Through the window in the cable door, an operator must see that the cables are earthed. This flag shows it, in red. It rides on the earthing switch's 25 mm shaft, which springs throw round over the last part of its 90° turn.

In front of the shaft stands a beam with a sight hole 44 mm square, level with the shaft. The beam's near face is 75 mm from the shaft's axis. Along the shaft, measure from the side of the green "not earthed" flag, against which this one sits: the sight hole runs from 6 mm before that plane to 38 mm beyond it, and a spring crank begins at 44.6 mm.

With the switch closed, the red face must fill most of the hole. With it open, the flag points up and must be out of sight. Damp indoor air; 600 a year.

An arm has to carry a coloured face round with the shaft and bring it close behind a hole. One strip of 2 mm cold-rolled steel does both: laser cut, with its end bent over by 90°. It is welded to the shaft, since a clamped flag could slip when the springs throw it and then show the wrong state. The red paint goes on after welding.

The face is 30 mm wide and 36 mm long, inside the 44 mm hole. Its outside lies 68 mm from the axis. Its corners sweep √(68² + 15²) = 69.6 mm, so they pass the beam with 5.4 mm to spare. With the switch open, the upright flag's face stands 44 mm above the hole's upper edge.

Round the shaft the strip widens to a 40 mm disc with a 25.2 mm hole, which leaves a 7.4 mm ring to weld. The face ends 8.6 mm short of the crank.

The model, in CadQuery:

```python
"""Earthed flag."""

import cadquery as cq

WELD_GAP = 0.2
T = 2
EARTH_FLAG = (68, 30, 36)
SHAFT_D = 25


def flag(radius, width, length, bore=SHAFT_D + WELD_GAP, hub=40):
    """An arm on a shaft, its end bent over to show in a window."""
    arm = (
        cq.Workplane("XZ")
        .moveTo(0, 0)
        .lineTo(radius - 2 * T, 0)
        .tangentArcPoint((radius, 2 * T), relative=False)
        .lineTo(radius, length)
        .lineTo(radius - T, length)
        .lineTo(radius - T, 2 * T)
        .tangentArcPoint((radius - 2 * T, T), relative=False)
        .lineTo(0, T)
        .close()
        .extrude(width / 2, both=True)
    )
    return (
        arm
        .union(cq.Workplane("XY").circle(hub / 2).extrude(T))
        .cut(cq.Workplane("XY").circle(bore / 2).extrude(T))
    )


result = flag(*EARTH_FLAG)
```
